- What it does: guides the top of a sliding tube inside a hollow thigh bar, and houses the sprung pin that locks the arm's length.
- Datum: the tube's upper end, on the centreline.
- The bar's hollow is eight-sided, 34.5 × 10.5 mm, with edges 6.8 mm high. It is used as extruded, so about 0.2 mm of play a side is wanted.
- The tube's inside is eight-sided, 30.1 × 7.6 mm.
- The lock pin moves square to the bar's rear wall, 6 mm above the datum and 5 mm to one side. Its body is 6.5 mm across and 6 mm long, and its travel is 3.4 mm.
- An M3 stop screw comes through the tube's rear wall, 6 mm below the datum and 5 mm to the other side. It also ties the tube to this part.
- Load: 216 N on one edge of the hollow.
- Moved by hand, dry. One per arm, 1,000 arms a year.

Two sections meet at the tube's end. Above it a 12 mm head fills the bar's hollow with 0.15 mm of play at the flats and 0.2 mm at the edges. Below it an 11 mm tenon fits the tube with 0.03 mm a side.

Acetal runs dry on aluminium. Each edge of the head offers about 11.6 × 6.6 mm, so 216 N gives 2.8 MPa. The plug is milled from both ends and from the back, because a solid 10 mm section would sink if moulded, and 1,000 a year do not call for a mould.

The lock pin's bore is 6.6 mm across. Measured from the bar's wall it is 9.4 mm deep, the body's 6 mm plus the 3.4 mm of travel, so its floor also stops the pin. About 0.95 mm of floor remains.

The tenon has an M3 thread for the stop screw. Two 4.5 mm holes run lengthwise through the plug and save mass. Chamfers of 0.4 mm ease both ends in.

CAD program (build123d, mm):

```python
"""Guide plug. Y points up the bar, and the tube's upper end, the datum, is at Y = -170 on the centreline X = Z = 0; the rear is -Z."""

import math
from build123d import *

LEAD_IN = 0.4
TUBE_WIDTH, TUBE_THICKNESS, TUBE_FLAT, TUBE_EDGE, TUBE_WALL = 32.5, 10, 24, 7, 1.2
SLIDE_PLAY, EDGE_PLAY = 0.25, 0.2  # a side, at the flats and fore and aft: the bar's hollow stays as extruded
SHOE = 0.8
TUBE_Y = -170
PLUG_HEAD, PLUG_TENON, PLUG_PLAY, PLUG_FIT, PLUG_HOLE_D, PLUG_HOLE_X = 12, 11, 0.15, 0.03, 4.5, 11.7
LOCK_X = -5
LOCK_Y = -164
LOCK_TRAVEL = 3.4
LOCK_BODY = 6
LOCK_SEAT_D = 6.6
STOP_X = 5
STOP_Y = -176
BASE = (Align.CENTER, Align.CENTER, Align.MIN)
BORE_X, BORE_Z = TUBE_WIDTH / 2 + EDGE_PLAY + SHOE, TUBE_THICKNESS / 2 + SLIDE_PLAY  # half of the bar's hollow


def across(y):
    """The plane of the bar's section at y, with its normal up the bar."""
    return Plane((0, y, 0), x_dir=(-1, 0, 0), z_dir=(0, 1, 0))


def tube_corners(grow, reach=None):
    """The carbon tube's eight-sided outline, grown by that much a side; reach draws its edges out along their bevels."""
    slope = math.atan2(TUBE_THICKNESS - TUBE_EDGE, TUBE_WIDTH - TUBE_FLAT)
    flat = (TUBE_FLAT / 2 + grow * math.tan(slope / 2), TUBE_THICKNESS / 2 + grow)
    reach = reach or TUBE_WIDTH / 2 + grow
    edge = (reach, flat[1] - (reach - flat[0]) * math.tan(slope))
    upper = [edge, flat, (-flat[0], flat[1]), (-edge[0], edge[1])]
    return upper + [(-x, -y) for x, y in upper]


with BuildPart() as plug:
    with BuildSketch(across(TUBE_Y)):
        Polygon(*tube_corners(SLIDE_PLAY - PLUG_PLAY, BORE_X - EDGE_PLAY), align=None)
    extrude(amount=PLUG_HEAD)
    with BuildSketch(across(TUBE_Y)):
        Polygon(*tube_corners(-TUBE_WALL - PLUG_FIT), align=None)
    extrude(amount=-PLUG_TENON)
    ends = plug.faces().sort_by(Axis.Y)
    chamfer(ends[0].edges() + ends[-1].edges(), LEAD_IN)
    with BuildSketch(across(TUBE_Y)):
        with GridLocations(2 * PLUG_HOLE_X, 0, 2, 1):
            Circle(PLUG_HOLE_D / 2)
    extrude(amount=PLUG_HEAD, both=True, mode=Mode.SUBTRACT)
    with Locations((LOCK_X, LOCK_Y, -BORE_Z)):
        Cylinder(LOCK_SEAT_D / 2, LOCK_BODY + LOCK_TRAVEL, align=BASE, mode=Mode.SUBTRACT)
    with Locations((STOP_X, STOP_Y)):
        Hole(3 / 2)  # M3

result = plug.part
```
